- Job: keep the thin floor of a suction box from being drawn up toward the table bearers above it.
- Datum: top face of the floor, which is 2 mm steel. The bearers' flat undersides are 20 mm above it. Each bearer is 40 mm wide and runs left to right.
- There are five bearers at 175 mm pitch. Each gets three supports, 345 mm apart.
- Load: 1 kPa of suction on 345 x 175 mm of floor, so 60 N upward on each support.
- Air flows front to back under the bearers toward the outlet. Block as little of it as possible.
- Floor and bearers are bare mild steel when this part goes in. Wet glue mist passes later.
- Needed: 3,000 a year.

The part is a strut in a 20 mm gap, and 60 N is almost nothing for steel. What matters is that it is cheap, fills the gap without fitting, and lets air through.

I saw it from 20 x 20 x 2 mild steel tube, so the stock itself gives the height and the saw cut is the only operation. It is welded to bearer and floor and powder coated with them.

The tube lies front to back, so its 16 x 16 bore stays open to the flow. Only its 2 mm walls face the air. A solid block would close the full 20 mm width.

Its length is 40 mm, the width of the bearer, so its ends are flush with the bearer's sides. The welds run across these ends, to the bearer above and the floor below, where the torch reaches them from between the bearers. The long upper edges are out of its reach in the 20 mm gap. The two walls have 2 x 2 x 40 = 160 mm² of section, so the stress is 60 / 160 = 0.4 MPa.

CAD program (CadQuery, mm):

```python
"""Plenum stay. Ties the plenum's floor to a bearer: 1 kPa of suction lifts the floor 0.3.

Origin in the tube's middle, 10 above the floor's top face; Y runs front to back, along the tube, and Z up.
"""

import cadquery as cq

PLATE = 2
TUBE = 40
SMALL_TUBE = 20

bore_size = SMALL_TUBE - 2 * PLATE

bore = cq.Workplane("XY").box(bore_size, TUBE, bore_size).edges("|Y").fillet(0.5 * PLATE)

stay = (
    cq.Workplane("XY")
    .box(SMALL_TUBE, TUBE, SMALL_TUBE)
    .edges("|Y")
    .fillet(1.5 * PLATE)
    .cut(bore)
)

result = stay
```
